- This part encloses a vibratory feeder bowl and carries the climbing track inside it.
- Heights are from the wall's lower edge; angles are counterclockwise about the bowl axis.
- Floor: a disc of 424.6 mm diameter, 4 mm thick, its underside at 2 mm.
- Climbing track: outer radius 212.3 mm, its top surface reaching 109.6 mm at the outlet.
- Outlet: the track leaves straight at 90°, as a level strip 25 mm wide and 2 mm thick. Its centre line is 199.8 mm from the axis and runs toward 0°. A support plate under it rests on the wall at 98 mm.
- Sleeves 19 mm across travel on the track, at times two high, 34 mm in all. They must neither fall over the rim nor touch the wall on their way out.
- It shakes ±0.15° at 50 Hz, with oily parts. 10 needed yearly.

The wall is a plain cylinder with one opening, so 2 mm stainless sheet is laser-cut flat, rolled and seam-welded. Cutting the opening in the flat avoids marking out on a curve. Spinning would need a former for ten pieces a year.

The inside radius of 212.5 mm leaves 0.2 mm round floor and track for welding. At 147 mm high, the rim stands 37.4 mm above the end of the track, more than two stacked parts.

The outgoing strip crosses the wall between about 61° and 88°. The notch runs from 58° to 92°, which clears both edges. It starts at 98 mm, where the support plate rests, and is open to the rim, so nothing hangs over the parts as they leave.

The model, in build123d:

```python
"""Bowl wall."""

from build123d import *

BOWL_R = 212.5
BOWL_WALL = 2
BOWL_Z = (1018, 1165)
OUTLET_END, OUTLET_ANGLE, OUTLET_Z = 92, 34, 1116
CUT = Mode.SUBTRACT


def long(pair):
    return pair[1] - pair[0]


def outline(points, plane=Plane.XY):
    with BuildSketch(plane, mode=Mode.PRIVATE) as shape:
        with BuildLine():
            Polyline(*points, close=True)
        make_face()
    return shape.sketch


def ring(inner, t, height, angle=360):
    """A rolled sheet; it starts on the +x axis and runs counterclockwise."""
    with BuildPart() as part:
        revolve(outline([(inner, 0), (inner + t, 0), (inner + t, height), (inner, height)], Plane.XZ), Axis.Z, angle)
    return part.part


with BuildPart() as wall:
    add(ring(BOWL_R, BOWL_WALL, long(BOWL_Z)))
    with Locations(Location((0, 0, OUTLET_Z - BOWL_Z[0]), (0, 0, OUTLET_END - OUTLET_ANGLE))):
        add(ring(BOWL_R - 5, 10, long(BOWL_Z), OUTLET_ANGLE), mode=CUT)

result = wall.part
```
